- Keeps the lower end of an output winding away from the bobbin's flange, so that no surface path to the supply winding underneath is too short.
- The supply winding ends 3.3 mm from the same flange. A film barrier 0.4 mm thick lies over it and reaches the flange.
- At least 8 mm of creepage is required round the barrier's edge.
- Seat: the barrier's outside, 51.6 × 75.8 mm in plan with corners of 12.7 mm radius.
- The output winding beside it is 2.5 mm deep. The next film lies flat across both.
- Every millimetre of width is lost to copper.
- The coil is varnished and may reach 130 °C. Yearly need: 20,000.

The width follows from the path along the surfaces: down the supply winding's margin, round the barrier's edge, and back up this margin. 8 − 3.3 − 0.4 leaves 4.3 mm, and I use just that, since more would shorten the winding.

The margin is narrow film tape, wound straight on the barrier. A moulded ring would have to pass over the flanges, while tape follows the rounded rectangle as it is laid. It is built up to 2.5 mm, level with the winding, so the next film has no step to bridge and the end turns cannot slide down to the flange. Varnish bonds the turns. No lead leaves at this end, so the ring is plain and unbroken.

CAD program (OpenSCAD, mm):

```openscad
// Secondary margin.

$fn = 96;

CORE_W = 96;
STACK = 54;
LEG = CORE_W / 6;
TUBE_X = LEG + 1.7;
TUBE_Y = STACK / 2 + 1.6;
TUBE_R = 1.5;
SECONDARY_MARGIN = 4.3;
ROUNDING = 1.2;  // the wire lies tight at the corners and bows 9% on the flats, so the radius grows faster than the build
CROSSOVER = 1.2;  // more build outside the core, where the primary's taps cross its layers
BARRIER = [7.7, 8.1];
SECONDARY_INNER = [8.1, 10.6];

// Each layer's build outside the core, with the crossover.
function head(build) = build + CROSSOVER * min(1, build / BARRIER[0]);

// Outline of the coil at this build.
module contour(build) {
    x = TUBE_X + build;
    y = TUBE_Y + head(build);
    radius = TUBE_R + ROUNDING * head(build);
    offset(r = radius)
        square([2 * (x - radius), 2 * (y - radius)], center = true);
}

// Plan of a layer that is wound round the bobbin's tube.
module turn(inside, outside) {
    difference() {
        contour(outside);
        contour(inside);
    }
}

// A winding or tape.
module layer(builds, height) {
    linear_extrude(height = height)
        turn(builds[0], builds[1]);
}

layer(SECONDARY_INNER, SECONDARY_MARGIN);
```
